- Gives a middle link of a swimming snake robot lift above its centre of mass, to keep it upright: at least 1.1 N net.
- Lies on a flat deck, 60 wide, from x 30 to x 165. Datum: the link's front joint axis; the rear one is at x 180.
- Screw heads stand 3 proud of the deck within 13 of each axis.
- The neighbouring links carry floats like this and swing up to 65° each way.
- On some links a Ø3 tether rises at x 24.
- Two hook-and-mushroom pads, 20 × 20, flush with the deck at x 68 and 93, hold it. It comes off by hand to reach the deck's screws.
- At most 35 high.
- Fresh water to 1 m, sun, knocks against pool walls.
- Six a year.

Lift that survives a knock means closed-cell foam: a hollow shell would fill through one crack. At six a year it is routed from 20 mm sheet, so its thickness needs no machining.

- At 135 × 52 × 20 mm it displaces 140 cm³, or 1.38 N. That leaves 0.28 N for the foam's own weight.
- It covers the deck's full length and ends 15 mm before the rear axis, 2 mm clear of the screw heads. In front it clears the tether by 4.5 mm.
- Seen from the joint's axis, the facing corners of two floats take up 60° and 41°. At a 65° bend there are 115° between the links, so they don't touch.
- The underside is plain for the pads. The upper edges have a 1 mm chamfer and the corners a 2 mm radius, as sharp foam edges tear.

The part in build123d (millimetres):

```python
"""Top float. The origin is the middle of its underside, which lies on the deck at x 97.5 from the link's front joint axis."""

from build123d import *

WIDTH = 60
WALL = 3
DECK_X = 30
DECK_END = 165
TAIL_END = 98
FOAM, FOAM_R, FOAM_EDGE = 20, 2, 1
TOP_W, TAIL_TOP_W = 52, 76
TOP_SPAN = {"head": (98, DECK_END), "link": (DECK_X, DECK_END), "tail": (46, TAIL_END)}
CORE_SPAN = {"head": (104, 128), "link": (56, 105)}
SIDE_SPAN = {"head": (86, 132), "link": (36, 126), "tail": (44, 134)}
SIDE_T = {"head": 7.5, "link": 9, "tail": 9}  # of one sheet
SIDE_H = 70
INNER_L = 30  # blocks between the walls bring the displacement to 1.06 times the mass


def span(ends):
    return ends[1] - ends[0]


def foam_slab(length, width, thick):
    with BuildPart() as slab:
        with BuildSketch():
            RectangleRounded(length, width, FOAM_R)
        extrude(amount=thick)
        chamfer(slab.faces().sort_by(Axis.Z)[-1].edges(), FOAM_EDGE)
    return slab.part


SLABS = {
    "top_float": (span(TOP_SPAN["link"]), TOP_W, FOAM),
    "head_float": (span(TOP_SPAN["head"]), TOP_W, FOAM),
    "tail_float": (span(TOP_SPAN["tail"]), TAIL_TOP_W, FOAM),
    "side_float": (span(SIDE_SPAN["link"]), SIDE_H, SIDE_T["link"]),
    "head_side_float": (span(SIDE_SPAN["head"]), SIDE_H, SIDE_T["head"]),
    "core_float": (span(CORE_SPAN["link"]), WIDTH, FOAM),
    "head_core_float": (span(CORE_SPAN["head"]), WIDTH, FOAM),
    "inner_float": (INNER_L, WIDTH - 2 * WALL, FOAM),
}

result = foam_slab(*SLABS['top_float'])
```
